A sealed power device has a copper base below and a ceramic cap above. This ring joins the two gas-tight. Heights are from the base's ring-shaped land.

- Base: land out to 27 mm diameter, round a register of 23.4 mm that centres the ring. Outside the land the copper lies 0.4 mm lower.
- A steel tube, 26 mm outside and 23.6 mm inside, stands on the ring over the land. Land, ring and tube are brazed together.
- Cap: a Kovar flange 0.35 mm thick and 39 mm across, underside at 0.7 mm, laser welded to the ring round its rim.
- The cap moves about 0.03 mm up and down as the device warms, for ten years of several cycles an hour, between -60 and 125 °C.
- The weld's heat must not reach the braze.
- Quantity: 30,000 a year.

The 0.03 mm of movement has to bend something, so the ring is a thin spring as well as a seal. I blank it from 0.4 mm Kovar strip, the flange's own metal, so the laser seam joins like to like.

The bore is 23.6 mm, 0.1 mm a side on the register. The inner part lies flat on the land. From 28 to 37.5 mm diameter the ring rises by 0.3 mm, which brings its top to the flange at 0.7 mm and lets only the rim touch it. The dish also keeps the rim's underside 0.7 mm clear of the copper.

The outside is 40 mm, so a 0.5 mm ledge shows round the flange for the laser. The seam at 39 mm is 6 mm outside the braze at 27 mm, and the same 6 mm is the free length that bends.

The part in build123d (millimetres):

```python
"""Weld ring. Centred on the base's register and brazed on its land; the seam lies on the raised rim, 6 from the braze."""

from build123d import *

RETAINER_D = 26
RETAINER_T = 1.2
RETAINER_BORE = RETAINER_D - 2 * RETAINER_T
WELD_RING_D = 40
WELD_RING_T = 0.4
DISH_FROM_D = 28
DISH_TO_D = 37.5
DISH_H = 0.3


def turned(*profile):
    """A solid of revolution from (radius, height) corners."""
    with BuildPart() as part:
        with BuildSketch(Plane.XZ):
            Polygon(*profile, align=None)
        revolve()
    return part.part


def dish(bore, d, z):
    """One face of the weld ring, from the inside outward."""
    return [(bore / 2, z), (DISH_FROM_D / 2, z), (DISH_TO_D / 2, z + DISH_H), (d / 2, z + DISH_H)]


result = turned(*dish(RETAINER_BORE, WELD_RING_D, 0), *dish(RETAINER_BORE, WELD_RING_D, WELD_RING_T)[::-1])
```
